A robot wrist's motor shaft ends in a slipping brake, squeezed by a wave spring. One piece must hold that spring at its set load and also carry the magnet by which the motor's angle is read.
- Shaft: Ø14 with an M14 × 0.75 outside thread.
- Spring: Ø15 inside, Ø20 outside, pressing with 170 N. The slip torque is set on the bench, and this piece must then stay put.
- Magnet ring: 18 × 24 × 2.5 mm, glued on after setting. Its far face stands 4.5 mm from the spring's face.
- A circuit board with the sensor chip lies 6.5 mm from the spring's face.
- Speed: 3,030 rpm.
- 12,000 pieces a year.

Adjusting a spring on a threaded shaft calls for a nut, so the hub is one: M14 × 0.75 right through its 4.5 mm. The fine pitch gives 0.75 mm a turn for setting the slip. The 170 N put only 170 / (π × 14 × 4.5) = 0.9 MPa on the thread, so aluminium is enough. It is also non-magnetic and leaves the ring's field alone. Thread locker holds the setting.

The hub is turned from 6061 tube. A Ø22 flange, 2 mm thick, covers the whole spring. Above it a Ø17.94 seat centres the magnet with a 0.03 mm glue line, and ends flush with the magnet's face, 2 mm from the board.

Two flats, 20 mm apart, take the spanner. The magnet overhangs them, which is no trouble because it goes on after setting.

CAD program (build123d, mm):

```python
"""Small encoder hub."""

from build123d import *

WRIST_1 = 126.7
WRIST_2 = 99.7
BOND = 0.03
EDGE = 0.3
WRIST_BAND_WIDTH = 5
BOARD = 1.6
LOWER_STANDOFF = 12
UPPER_STANDOFF = 22
WASHER, STAR, SPRING, HUB, TRACK = 1, 2, 2, 4.5, 2.5  # heights of the brake and encoder stack
STAR_LIFT = 0.5
PIN = 5
GUIDE_BOND, GUIDE_COLLAR, GUIDE_GAP = 0.15, (2.5, 1.5), 2  # the cable guide's glue line, its collar, and its room to grow when damp and warm
HOLDER_SEAT = 3
HOLDER_BOSS = (5.4, 6)
BLADE = (5.6, 2.2)
PLUG_NOTCH = (3, 16)  # in the board's edge, where the bus plug comes up from the port


class Module:
    """Sizes that follow from a module's table."""

    def __init_subclass__(j):
        j.board, j.board_turn = j.deck + LOWER_STANDOFF, j.lead_angle - 90
        j.post_angles = list(j.standoffs)
        j.star = j.deck + STAR_LIFT
        j.hub = j.star + STAR + WASHER + SPRING
        j.ledge_top = j.ledge + j.ledge_thick
        j.front_z = j.face - j.front[2]
        j.rear_top = j.ledge - j.plate_lip
        j.rear_z = j.rear_top - j.rear[2]
        j.seal_land, j.track_seat = j.race_r - 0.4, j.outer_face - 0.5
        j.pin_r = j.star_tip + PIN / 2 + 0.5
        j.hub_flats = 2 * j.track_r - 4
        j.guide_bore = j.guide / 2 - GUIDE_BOND - j.guide_wall
        j.guide_mouth, j.guide_top = j.flange_end - GUIDE_COLLAR[1], j.board + BOARD + HOLDER_SEAT - GUIDE_GAP
        j.notch = j.board_flat - PLUG_NOTCH[0]
        j.holder_screw = j.notch - BLADE[0] - HOLDER_BOSS[0] / 2 + 1


class Small(Module):
    """The three wrist joints."""
    name, gear_size, rated, peak = "Small", 14, 14, 28  # N m; the motor gives 18 through the gear at 80%, and the gear bears 14 on average
    motor_rated, motor_peak, amps = 0.22, 0.5, 2.2
    r, port_r, blend = 38, 37.4, 6
    mouth = 47
    port = WRIST_2 - mouth - WRIST_BAND_WIDTH
    long_port = WRIST_1 - mouth - WRIST_BAND_WIDTH
    rim, slant, top, tilt, cap_edge = 26, 20, 56.5, 3.5, 9
    post_r, standoffs = 31, dict.fromkeys((60, 180, 300), UPPER_STANDOFF)
    shell, sleeve, ledge, ledge_thick, deck, deck_thick, deck_hole = 34.5, 28.2, -20, 5, 11, 3, 11.5
    port_bore, window = 31.6, (26, -12, 25)
    gear_r, pitch_r, output_r, race_r, roller, rollers, balls = 35, 17.8, 25, 26.3, 3.5, 30, 17
    face, outer_face, race_face, flex_rim, plate = -45, -39.5, -35, -26, -23
    screw, gear_screws, gear_screw_r, gear_screw_length = 3, [30 + 60 * k for k in range(6)], 32, 25
    flange_screws, flange_screw_r, flange_screw_length, flange_grip = 8, 22, 10, 4
    front, rear, plate_lip = (20, 32, 7), (17, 26, 5), 2  # bearings 6804 and 6803
    snap, snap_width, shaft_groove, bore_groove = 1.2, 1.75, 16.4, 26.8  # snap rings SW 17 and SB 26
    cam_bore, rotor_bore, brake_bore, shaft_bore, guide, guide_wall, flange_end = 20, 16, 14, 11, 9.5, 0.8, -58.5
    stator_r, rotor_r, stack, turns = 25, 14.5, (-14.5, 1.5), 3.5
    star_root, star_tip, star_arm, track_r, brake_angle = 12, 17, 4, 12, 300
    lead_r, lead_angle, lead_hole, reader_angle = 20, 120, 6, 240
    board_r, board_flat, bundle = 34.8, 29, 4


def half_section(points):
    """Half section (r, z) of a round piece. A third number breaks that corner: a chamfer, or a radius if negative."""
    with BuildSketch() as half:
        Polygon(*[p[:2] for p in points], align=None)
        for r, z, size in (p for p in points if len(p) == 3):
            corner = half.vertices().sort_by_distance((r, z))[0]
            chamfer(corner, size) if size > 0 else fillet(corner, -size)
    return Plane.XZ * half.sketch


def turn(points, mode=Mode.ADD):
    revolve(half_section(points), Axis.Z, mode=mode)


def hub_outside(j):
    seat = j.track_r - 3 - BOND
    return [(j.track_r - 1, 0, EDGE), (j.track_r - 1, HUB - TRACK), (seat, HUB - TRACK), (seat, HUB, EDGE)]


j = Small

with BuildPart() as piece:
    turn([*hub_outside(j), (j.brake_bore / 2, HUB), (j.brake_bore / 2, 0, 0.1)])
    with GridLocations(0, j.hub_flats + 4, 1, 2):
        Box(2 * j.track_r, 4, 2 * HUB, mode=Mode.SUBTRACT)

result = piece.part
```
